A coffee pot's lid turns on this pin, which must stay in place for five years of daily washing without pinching the hinge. Along its axis it passes a moving ear with a 3.2 mm bore, two fixed cheeks with 3.2 mm bores, 16 mm over their outer faces, and a second moving ear with a 2.5 mm hole; both ears are 1.5 mm thick and their inner faces are 16.5 mm apart. A push on the open lid loads it with about 30 N at each ear, and 50,000 are needed a year.

The pin has to hold on to one ear only; if it drew both ears together, they would clamp the cheeks. I therefore give it a shoulder. A 3 mm shank turns in the cheeks with 0.2 mm of play, and a 2.4 mm tenon passes through the 2.5 mm hole and is riveted over. The shoulder bears on that ear's inner face and takes the riveting force.

The shank is 18.25 mm long. From the shoulder to the outer face of the other ear is 18 mm, so 0.25 mm stays free under the head. Both heads are 4 mm across and 1.2 mm high, domed, and too wide for the bores.

Strength is no issue: 30 N on the tenon's 4.5 mm² is under 7 MPa in shear.

Stainless steel 304 wire suits the washing. Cold heading forms tenon and head in two blows without cutting, and the pin is then tumbled and polished. Riveting follows at assembly.

The model, in CadQuery:

```python
"""Hinge pin."""

import math

import cadquery as cq

PIN_HEAD_D = 4
PIN_HEAD_H = 1.2
PIN_D = 3
END_PLAY = 0.25
TENON_D = 2.4
LEAF_T = 1.5
LEAF_W = 15
EAR_FOLD_R = 0.75
EAR_Y = LEAF_W / 2 + EAR_FOLD_R
SHANK_L = 2 * EAR_Y + LEAF_T + END_PLAY

# Domed heads: sphere radius and the point halfway along the arc
dome_r = ((PIN_HEAD_D / 2) ** 2 + PIN_HEAD_H**2) / (2 * PIN_HEAD_H)
half_angle = math.asin(PIN_HEAD_D / 2 / dome_r) / 2
mid_x = dome_r * math.sin(half_angle)
mid_rise = PIN_HEAD_H - dome_r * (1 - math.cos(half_angle))

# Half the pin's section about its shoulder
pin = (
    cq.Workplane("XZ")
    .moveTo(0, -LEAF_T - PIN_HEAD_H)
    .threePointArc((mid_x, -LEAF_T - mid_rise), (PIN_HEAD_D / 2, -LEAF_T))
    .lineTo(TENON_D / 2, -LEAF_T)
    .lineTo(TENON_D / 2, 0)
    .lineTo(PIN_D / 2, 0)
    .lineTo(PIN_D / 2, SHANK_L)
    .lineTo(PIN_HEAD_D / 2, SHANK_L)
    .threePointArc((mid_x, SHANK_L + mid_rise), (0, SHANK_L + PIN_HEAD_H))
    .close()
    .revolve(360, (0, 0, 0), (0, 1, 0))
)

result = pin
```
